The gland closes the rod end of a 350 bar grab cylinder, guides its 50 mm rod and is the stop for the piston at full stroke, at up to 176 kN. Along the axis from the piston's stopping face, the inner tube (bore 80 mm) ends at 14.7 mm and has four 8 mm oil holes centred 10 mm before its end; the outer tube is bored 99 mm, opens to 102 mm over its last 22 mm and ends at 49 mm, with an outside diameter of 114.3 mm. Grit and water reach the outer side, seals must be replaceable in a yard, and 400 are needed annually.

Opening pressure tries to blow the gland out: 35 MPa over the ring from 50 to 99 mm is 201 kN, more than the piston's push. An M102 × 2 thread holds it. Of the 13.5 mm of engaged length, half is metal at the pitch diameter of 100.7 mm, so the shear stress is 201,000/(0.5 × π × 100.7 × 13.5) = 94 MPa. Even a soft ductile iron, with a yield point of 250 MPa, bears about 0.58 × 250 = 145 MPa in shear, so the thread holds with a factor of 1.5.

It is turned from ductile iron. The bore is 50.5 mm, so the rod runs on a guide band and not on iron. Behind the band come two rod seals, then a scraper against grit.

Outside, each step has one job. A 70 mm nose leaves a 5 mm gap in front of the oil holes, even with the piston against it. A 79.9 mm step centres the inner tube. A 98.9 mm land carries the O-ring and backup ring. The 112 mm rim seats on the outer tube, and two 8 mm holes take a pin spanner.

CAD program (CadQuery, mm):

```python
"""Gland."""

import cadquery as cq

EDGE = 1
BORE, ROD_D = 80, 50
RELIEF_W = 4
BAND_W = 9.7
BAND_T = 1.5
GLAND_NOSE, GLAND_PILOT, GLAND_LAND, GLAND_SEAT, GLAND_L = 9, 15, 30, 49, 55  # ends of its steps
GLAND_NOSE_D, GLAND_LAND_D, GLAND_D, GLAND_THREAD = 70, 99, 112, (102, 2)
GLAND_BAND, ROD_SEALS, ROD_SEAL, SCRAPER = 5, (20, 32), (60, 8), (58, 46, 5)
GLAND_GROOVE = (93, 19, 6.3)
GLAND_HOLES = [(x, 0, GLAND_L) for x in (41, -41)]  # for a pin spanner
GLAND_HOLE_D, GLAND_HOLE_DEPTH = 8, 8  # depth is that of the full diameter


def section(points):
    """Half section of a turned shape, from diameters and heights."""
    return cq.Workplane("XZ").polyline([(d / 2, z) for d, z in points]).close()


GLAND_BORE = ROD_D + 0.5
GLAND_STEPS = [(GLAND_NOSE_D, 0), (GLAND_NOSE_D, GLAND_NOSE), (BORE - 2, GLAND_NOSE), (BORE - 0.1, GLAND_NOSE + 1), (BORE - 0.1, GLAND_PILOT),
               (GLAND_LAND_D - 2, GLAND_PILOT), (GLAND_LAND_D - 0.1, GLAND_PILOT + 1), (GLAND_LAND_D - 0.1, GLAND_LAND), (GLAND_THREAD[0], GLAND_LAND + 1.5),
               (GLAND_THREAD[0], GLAND_SEAT), (GLAND_D, GLAND_SEAT), (GLAND_D, GLAND_L)]
GLAND_GROOVES = [(ROD_D + 2 * BAND_T, GLAND_BAND, BAND_W), *((ROD_SEAL[0], z, ROD_SEAL[1]) for z in ROD_SEALS), SCRAPER]
GLAND_RELIEF = (GLAND_THREAD[0] - 3, GLAND_SEAT - RELIEF_W, RELIEF_W)

gland = (
    section([(GLAND_BORE, 0), *GLAND_STEPS, (GLAND_BORE, GLAND_L)])
    .revolve(360, (0, 0), (0, 1))
    .faces(">Z").edges().chamfer(EDGE)
    .faces("<Z").edges(cq.selectors.RadiusNthSelector(0)).chamfer(EDGE)
)

for d, start, width in (GLAND_GROOVE, GLAND_RELIEF):
    gland = gland.cut(cq.Workplane("XY", origin=(0, 0, start)).circle(GLAND_D / 2).circle(d / 2).extrude(width))
for d, start, width in GLAND_GROOVES:
    gland = gland.cut(cq.Workplane("XY", origin=(0, 0, start)).circle(d / 2).extrude(width))

# pin holes, with their drill points
drill = section([
    (0, 2),
    (GLAND_HOLE_D, 2),
    (GLAND_HOLE_D, -GLAND_HOLE_DEPTH),
    (0, -GLAND_HOLE_DEPTH - 0.3 * GLAND_HOLE_D),
]).revolve(360, (0, 0), (0, 1))
for at in GLAND_HOLES:
    gland = gland.cut(drill.translate(at))

result = gland
```
